We need a cover over the two guide rails of a 4 m gantry beam, 30 a year. It keeps chips off, and fitters must see the rails through it.

Datum: beam centre, on top of the supports. M5 threads lie on the centre line every 430 mm from x = -1720 to 1720, and at x = ±1964, y = ±62. The beam is aluminium.

A carriage runs the whole length and reaches round both long edges. Its uprights start at y = ±108, its lower plates end 8 mm below the datum and its deck starts 10 mm above. On the -y side the mounting plate of its drive reaches in to y = -106.8, from 8 mm below the datum to 4 mm above. End plates stand at x = ±1988.

It is fitted at 20 °C and works from 10 to 40 °C. Nobody stands on it.

The cover has to be clear, nearly 4 m long and free to grow. Clear polycarbonate takes knocks, and an extrusion gives one section over the whole 3970 mm. It is 4 mm thick. Its edges turn down 4 mm, which stiffens them and sheds chips outside the rails. At 210 mm overall it clears the uprights by 3 mm a side, and the drive's mounting plate by 106.8 - 105 = 1.8 mm, which is the tightest place.

Polycarbonate grows about 42 millionths per kelvin more than aluminium: 1964 x 20 x 0.000042 = 1.7 mm at the end screws. So only the three middle holes are round, 8.5 mm. The other ten are slots of 13 x 7.5 mm along the beam. With flanged steel sleeves of 7 mm in them, a slot leaves 3 mm each way. The sleeves are slightly longer than the cover is thick, so the screws never pinch it. The ends stay 3 mm off the end plates.

CAD program (build123d, mm):

```python
"""Beam cover."""

from collections import namedtuple
from functools import cache
from build123d import *

TAP_DRILL = {3: 2.5, 4: 3.3, 5: 4.2, 6: 5, 8: 6.8, 10: 8.5, 12: 10.2, 16: 14}
COUNTERBORE = {3: 6, 4: 8, 5: 10, 6: 11, 8: 15, 10: 18, 12: 20, 16: 26}
COUNTERSINK = {16: 33.6}  # ISO 10642
LEAD_IN = 0.5
CUT_EDGE_BREAK = 0.3
BEAM_OVERALL = 4000
BEAM_RAIL_Y = 62
END_LENGTH = 60
END_PLATE = 12
BEAM_LENGTH = BEAM_OVERALL - 2 * END_LENGTH
COVER_HALF = 100
COVER_T = 4
PILLAR_PITCH = 430
PILLARS = 9
COVER_END_SCREW = 24
COVER_HOLE, COVER_SLOT = 8.5, (13, 7.5)
DOWN = (0, 0, -1)
CUT = Mode.SUBTRACT
Holes = namedtuple("Holes", "kind size d way depth points sunk core")  # core: how deep the drill goes, if beyond depth


def both(half, about=0):
    return about - half, about + half


def grid(xs, ys, zs):
    """Every point with one of these coordinates; a single number stands for itself."""
    xs, ys, zs = ([v] if isinstance(v, (int, float)) else list(v) for v in (xs, ys, zs))
    return [(x, y, z) for x in xs for y in ys for z in zs]


def row(first, pitch, count):
    return [first + k * pitch for k in range(count)]


def mirrored(half):
    """A whole outline from its right half."""
    return [*half, *((-x, y) for x, y in reversed(half))]


def plain(d, way, depth, points):
    return Holes("drill", 0, d, way, depth, points, 0, 0)


def core_drill(holes):
    return TAP_DRILL[holes.size] if holes.kind == "tap" else round(holes.d - 0.2, 1) if holes.kind == "ream" else holes.d


def cut_edges(sheet, t):
    """Where the faces of a sheet meet its rim and its holes."""
    normals = {}
    for face in sheet.faces():
        for edge in face.edges():
            normals.setdefault(edge, []).append(face.normal_at(edge @ 0.5))
    return [edge for edge, ways in normals.items() if ways[0].dot(ways[-1]) < 0.5 and abs(edge.length - t) > 0.01]


def pierced(builder, dressed=0, **holes):
    """Cuts the holes. The piece keeps them by name, for its screws, and keeps its shape without them, for its programs.
    dressed: the thickness of a sheet or plate whose cut edges are broken by hand."""
    blank = builder.part
    for h in holes.values():
        r, core = h.d / 2, core_drill(h) / 2
        mouth = [(r + LEAD_IN, 0), (r, LEAD_IN)] if h.kind in ("ream", "bore") else [(r, 0)]
        if h.sunk:
            mouth = [(COUNTERBORE[h.size] / 2, 0), (COUNTERBORE[h.size] / 2, h.sunk), (r, h.sunk)]
        elif h.kind == "sink":
            mouth = [(COUNTERSINK[h.size] / 2, 0), (r, COUNTERSINK[h.size] / 2 - r)]
        bottom = [(core, h.depth), (core, h.core), (0, h.core + 0.6 * core)] if h.core else [(0, h.depth)]
        profile = Face(Wire.make_polygon([(x, 0, z) for x, z in dict.fromkeys([(0, 0), *mouth, (r, h.depth), *bottom])]))
        with Locations(*[Plane(point, z_dir=h.way) for point in h.points]):
            add(Solid.revolve(profile, 360, Axis.Z), mode=CUT)
    if dressed:
        chamfer(cut_edges(builder.part, dressed), CUT_EDGE_BREAK)
    piece = builder.part
    piece.holes, piece.blank = holes, lambda: blank
    return piece


def outline(plane, corners):
    """A sketch through corners (x, y), or (x, y, radius) where they are round."""
    area = sum(a[0] * b[1] - b[0] * a[1] for a, b in zip(corners, [*corners[1:], corners[0]]))
    with BuildSketch(plane) as sketch:
        Polygon(*[c[:2] for c in corners[::1 if area > 0 else -1]], align=None)
        for x, y, *radius in corners:
            if radius:
                fillet(sketch.vertices().sort_by_distance((x, y, 0))[0], radius[0])
    return sketch.sketch


def across(x):
    """A plane for sections in y and z."""
    return Plane.YZ.offset(x)


PILLARS_X = row(-PILLAR_PITCH * (PILLARS - 1) / 2, PILLAR_PITCH, PILLARS)
COVER_SCREWS = grid(PILLARS_X, 0, COVER_T) + grid(both(BEAM_LENGTH / 2 + COVER_END_SCREW), both(BEAM_RAIL_Y), COVER_T)
COVER_SLOTS = [point for point in COVER_SCREWS if abs(point[0]) > PILLAR_PITCH]


@cache
def make_beam_cover():
    """Three round holes in the middle locate it. From there it grows with the heat, in slots, under the flanges of its sleeves."""
    half = BEAM_OVERALL / 2 - END_PLATE - 3
    with BuildPart() as cover:
        extrude(outline(across(-half), mirrored([(COVER_HALF - 2, 0), (COVER_HALF + 1, -4), (COVER_HALF + 5, -4), (COVER_HALF, COVER_T)])), 2 * half)
        with BuildSketch():
            with Locations(*[(x, y) for x, y, _ in COVER_SLOTS]):
                SlotOverall(*COVER_SLOT)
        extrude(amount=COVER_T, mode=CUT)
        return pierced(cover, middle=plain(COVER_HOLE, DOWN, COVER_T, [p for p in COVER_SCREWS if p not in COVER_SLOTS]))


result = make_beam_cover()
```
